Cables rise through the middle of a robot's hollow waist gearbox, and a fixed lining has to keep them off the turning parts and the grease away from them. Heights count from the face on which the gearbox's fixed output sits: below it the base has a recess 88 mm across and 5 deep round a 69 mm hole; above it the output's 76 mm bore runs up to 52 mm, turning parts follow with a bore of 76 mm up to 114 and of 73 mm up to 150, and a lip seal for a 70 mm shaft turns with the column between 151 and 161, at up to 27 rpm. The cable bundle is about 30 mm thick, a rubber grommet closes the top, and 300 are needed a year.

The recess under the gearbox can hold this part without screws: a flange 88 mm across and 4.9 thick is trapped there when the gearbox is bolted down. If it were exactly as thick as the recess is deep, one turned a little thicker would lift the gearbox off its seat. So 4.9 mm is the most it may have, with a tolerance of +0/-0.1, and even a recess 0.1 mm too shallow takes it. That traps the flange but doesn't clamp it; the squeezed O-ring keeps the tube from turning with the seal.

Above it, 20 mm of the tube fill the 76 mm bore. A groove there takes an O-ring of 2.5 mm cord in a 2 mm gap, a squeeze of 20%, so grease cannot creep down outside the tube. The rest is 70 mm across, which suits the seal and clears the turning parts by at least 1.5 mm all round. The tube ends 11 mm above the seal. A 1 mm chamfer at 45° on its top edge, 68 mm across at the end, could fold the seal's lip when the tube is pushed up through it. That edge therefore has a lead-in at 20° down to 66 mm across, 5.5 mm long, which stays 5.5 mm clear of the seal once the tube is home. The bore's chamfer at the top is 0.3 mm and leaves an edge 0.95 mm wide, where 1 mm would leave only 0.25.

The 63.5 mm bore leaves a wall of 3.25 mm and lets the cables lie loose. I turn it from thick steel tube and grind the 70 mm length. The seal slides at only π x 0.07 x 27 / 60 = 0.1 m/s, so C45 needs no hardening.

CAD program (CadQuery, mm):

```python
"""Cable tube. z counts from the underside of the base: the face on which the carrier, the gearbox's fixed output, sits lies at z = 150."""

import cadquery as cq

PLAY = 0.04  # of a spigot in its H7 seat
RV1_BORE = 76
BASE_TOP, CARRIER_SINK = 155, 5
TUBE_START = BASE_TOP - CARRIER_SINK - 5
FLANGE_R, FLANGE_TOP = (88 - PLAY) / 2, TUBE_START + 4.9  # the flange is 4.9 +0/-0.1 thick, in a recess 5 deep
SPIGOT_R, SPIGOT_TOP = (RV1_BORE - 0.1) / 2, FLANGE_TOP + 20.1
TUBE_R, BORE_R = 70 / 2, 63.5 / 2
EDGE = 1
TUBE_GROOVE = (72, TUBE_START + 18, 3.4)  # its O-ring seals in the carrier's bore
TUBE_END = TUBE_START + 177
TUBE_TIP = [(35, TUBE_END - 5.5), (33, TUBE_END), (32.05, TUBE_END), (31.75, TUBE_END - 0.3)]  # a 20 degree lead-in for the seal's lip, and the bore's small chamfer


def groove(d, z, width):
    return cq.Workplane("XY", origin=(0, 0, z)).circle(d).circle(d / 2).extrude(width)


# (radius, height), up the outside and down the bore
outline = [
    (FLANGE_R - EDGE, TUBE_START),
    (FLANGE_R, TUBE_START + EDGE),
    (FLANGE_R, FLANGE_TOP - EDGE),
    (FLANGE_R - EDGE, FLANGE_TOP),
    (SPIGOT_R, FLANGE_TOP),
    (SPIGOT_R, SPIGOT_TOP - EDGE),
    (SPIGOT_R - EDGE, SPIGOT_TOP),
    (TUBE_R, SPIGOT_TOP),
    *TUBE_TIP,
    (BORE_R, TUBE_START + EDGE),
    (BORE_R + EDGE, TUBE_START),
]

sleeve = (
    cq.Workplane("XZ")
    .polyline(outline)
    .close()
    .revolve(360, (0, 0, 0), (0, 1, 0))
    .cut(groove(*TUBE_GROOVE))
)

result = sleeve
```
